The belt of a linear axis wanders sideways on its toothed pulley and needs a guide at each edge; design one piece that serves both sides. That makes 800 a year.

The pulley's teeth are 49.8 mm across and end square. Beyond them the shaft continues as a 45.01 mm journal. The belt's back runs at 52.8 mm diameter, and its edges normally stay 1 mm inside the teeth's ends. On one side a ball bearing's face lies 2 mm from the teeth: its inner ring, 54.5 mm outside, turns with the shaft, while its seal and outer ring, 75 mm outside, stand still. On the other side a sleeve of 53 mm outside diameter presses on the piece. Radially there is room up to 58 mm diameter. It turns at 1,500 rpm and must not creep on the shaft.

Only 2 mm lies between teeth and bearing, so the flange is a thin turned ring: 1.5 mm of disc plus a 0.5 mm hub. The hub, 53 mm across, touches only the bearing's inner ring. The disc thus runs 0.5 mm clear of the standing seal and outer ring.

The rim is 57 mm across, 2.1 mm above the belt's back. From 52 mm outward the inner face opens by 15°, so a belt edge that drifts over is led back instead of being scraped by a corner.

The bore is 44.97 mm. That gives 0.04 mm of interference on the journal, and the ring is shrunk on warm: 0.04 ÷ (45 × 12 × 10⁻⁶) = 74 °C of heating just frees it, so it goes on hotter than that.

Free-cutting steel parts off cleanly from tube. Zinc keeps rust off the belt; the bore is masked to hold the fit.

CAD program (CadQuery, mm):

```python
"""Pulley flange. The flared side lies on z = 0, against the teeth."""

import math
import cadquery as cq

LEAD_IN = 0.5
MAIN_BEARING = (45.0, 75.0, 16.0, 54.5)  # 6009-2RS: bore, outside, width, inner ring
PRESS = 0.01
FLANGE_D = 57.0
FLANGE_T = 1.5
HUB_D = 53.0
HUB_T = 0.5
FLARE_D, FLARE_ANGLE, FLANGE_GRIP = 52.0, 15.0, 0.04  # the flanges open toward their rims, and are shrunk on
FLARE = (FLANGE_D - FLARE_D) / 2 * math.tan(math.radians(FLARE_ANGLE))


def turned(outline):
    """A round piece from its half section, as radius and height."""
    return cq.Workplane("XZ").polyline(outline).close().revolve(360, (0, 0), (0, 1))


JOURNAL_D = MAIN_BEARING[0] + PRESS  # 45 k5
FLANGE_BORE = JOURNAL_D - FLANGE_GRIP

bore, rim, hub = FLANGE_BORE / 2, FLANGE_D / 2, HUB_D / 2

result = turned([(bore, LEAD_IN), (bore + LEAD_IN, 0), (FLARE_D / 2, 0), (rim, FLARE), (rim, FLANGE_T), (hub, FLANGE_T), (hub, FLANGE_T + HUB_T), (bore, FLANGE_T + HUB_T)])
```
